Inside the hood of a pool robot, a push button needs something to slide on, something to stop it and something for its return spring to push against. Taking the line between two hood bosses as datum (2.35 mm pilots at x ±35, faces pointing down, 13.5 mm below the button's axis), the button's grooves are 2.7 mm high, sit directly below the level of the boss faces at x ±22.3 and run from 7.5 mm ahead to 9.3 mm behind, and it must travel 3.5 mm rearward. The leaf spring is 12 mm wide, lies level with the button's axis, touches at x ±51, 9.6 mm behind the datum, and pushes with about 12 N in all; there is 17 mm of room behind the datum, everything gets wet, and 30,000 are needed a year.

All three jobs fit one ABS moulding, which is slid onto the button before both go up into the hood. A plate 2.5 mm thick lies against the hood's bosses and is screwed there through two 3.1 mm holes. Its open middle leaves two straight edges 44.8 mm apart, and these are the rails. Their front ends are bevelled so that the button's grooves find them.

Across the back stands a wall 2.5 mm thick, 12.8 mm behind the bosses. The button's runners meet it after exactly 3.5 mm, so a hard push ends in the guide and not in the spring. The wall rises past the spring's full width.

At both ends, small pads stand forward and hold the spring's tips about 1 mm ahead of where they would lie free. One degree less on the spring's bend takes its tips 0.7 mm forward, and pads that only met them would then let the button rattle. With the pads' draft, the preload is 1.09 mm at the spring's lower edge and 0.95 mm at its upper edge, so at least 0.25 mm is left even then. As the spring gives 12 N over 3.5 mm, the button rests under about 3.5 N and takes about 15.5 N at full travel. Until the guide is screwed down, the spring pushes it 1 mm back, so it must be held forward while the screws go in. The shape draws straight out of a two-part mould.

The model, in CadQuery:

```python
"""Latch guide. Two rails for the button, and a wall that stops it and carries the tips of its spring.
Drawn where it stands in the robot, x across, y to the rear, z up: the line between the hood's bosses lies at y = -169, z = 146."""

import math
import cadquery as cq

DRAFT = 0.6
SIDES = (1, -1)
BUTTON_Z = 159.5
BUTTON_TRAVEL = 3.5
LATCH_Y = -168.5
LATCH_T = 3
LEAF_W = 12
LEAF_T = 0.6
LEAF_POST_X = 50
LEAF_FLAT = 12
LEAF_BEND = 8
RAIL_X, RAIL_Z, RUNNER_Y, GUIDE_SCREWS = 22.4, (143.5, 146), (-176.5, -159.7), [(s * 35, -169) for s in SIDES]


def pad(xs, ys, span, draft=DRAFT):
    """A block that narrows by its draft from the first height to the second."""
    (x0, x1), (y0, y1), height = xs, ys, span[1] - span[0]
    d = height * math.tan(math.radians(draft))
    return (
        cq.Workplane("XY", origin=((x0 + x1) / 2, (y0 + y1) / 2, span[0]))
        .rect(x1 - x0, y1 - y0)
        .workplane(offset=height)
        .rect(x1 - x0 - 2 * d, y1 - y0 - 2 * d)
        .loft(ruled=True)
    )


def flipped(points):
    """The same line on the other side, run backward."""
    return [(-u, v) for u, v in reversed(points)]


def leaf_back(x):
    """y of the latch spring's rear face, x from the middle."""
    return LATCH_Y + LATCH_T + (x - LEAF_FLAT) * math.tan(math.radians(LEAF_BEND)) + LEAF_T / math.cos(math.radians(LEAF_BEND))


stop, top, half = RUNNER_Y[1] + BUTTON_TRAVEL, BUTTON_Z + LEAF_W / 2 + 1, LEAF_POST_X + 1.4
wing = [(RAIL_X, stop), (RAIL_X, RUNNER_Y[0] + 1), (RAIL_X + 0.6, RUNNER_Y[0]), (39, RUNNER_Y[0] + 2), (half, stop - 6), (half, stop + 2.5)]
guide = (
    cq.Workplane("XY", origin=(0, 0, RAIL_Z[0]))
    .polyline(wing + flipped(wing))
    .close()
    .pushPoints(GUIDE_SCREWS)
    .circle(3.1 / 2)
    .extrude(RAIL_Z[1] - RAIL_Z[0])
)

# The pads hold the spring's tips 1 mm forward, so that it still presses when its bend is a degree short
wall = pad((-half, half), (stop, stop + 2.5), (RAIL_Z[1], top))
tip = pad((LEAF_POST_X - 1.4, half), (leaf_back(LEAF_POST_X + 1.2) - 1.15, stop + 1), (RAIL_Z[1], top))
guide = guide.union(wall).union(tip).union(tip.mirror("YZ"))

result = guide
```
